- One of 33 thin discs that turn with the shin in the fluid brake of a prosthetic knee. They alternate with 32 discs that turn with the thigh.
- Keyed to a sleeve 36.6 mm across with nine round grooves, 5 mm in diameter, centred on 19.4 mm radius. It must slide along the sleeve.
- The other discs are 0.2 mm thick with a 37 mm bore. The chamber round the stack is 48.5 mm across.
- The whole stack has 15.11 mm between end plates, and each of its 66 gaps needs 0.032 mm of fluid.
- A magnetic field crosses the stack from end to end and has to pass through the disc.
- Torque: 40 N m over 64 working gaps, so 1.25 N m on a disc with two.
- The fluid carries iron powder.
- 16,500 a year.

Thickness follows from the stack: 15.11 less 66 x 0.032 and 32 x 0.2 leaves 6.6 mm for 33 discs, or 0.2 mm each. Steel is needed to carry the field, and spring steel strip is flat and hard enough to run with 0.032 mm beside it.

At this number a die pays. It blanks the 48 mm outside and the bore in one outline. The burr has to go, because it would bridge the gap, so each disc is deburred and polished.

The outside leaves 0.25 mm to the chamber. Nine round tongues of 2.4 mm radius reach into the sleeve's grooves with 0.1 mm of play, so the disc can find its own place between its neighbours. The torque is about 8 N on a tongue.

CAD program (OpenSCAD, mm):

```openscad
// Inner blade.

$fn = 180;

BLADE_T = 0.2;
BLADE_D = 48;
BLADE_BORE = 37;
BLADE_PLAY = 0.1;
LOBES = 9;
LOBE_D = 5;
LOBE_R = 19.4;

module lobed(d, lobe) {
    difference() {
        circle(d = d);
        for (i = [0 : LOBES - 1])
            rotate((i + 0.5) * 360 / LOBES)
                translate([LOBE_R, 0])
                    circle(d = lobe);
    }
}

linear_extrude(BLADE_T)
    difference() {
        circle(d = BLADE_D);
        lobed(BLADE_BORE, LOBE_D - 2 * BLADE_PLAY);
    }
```
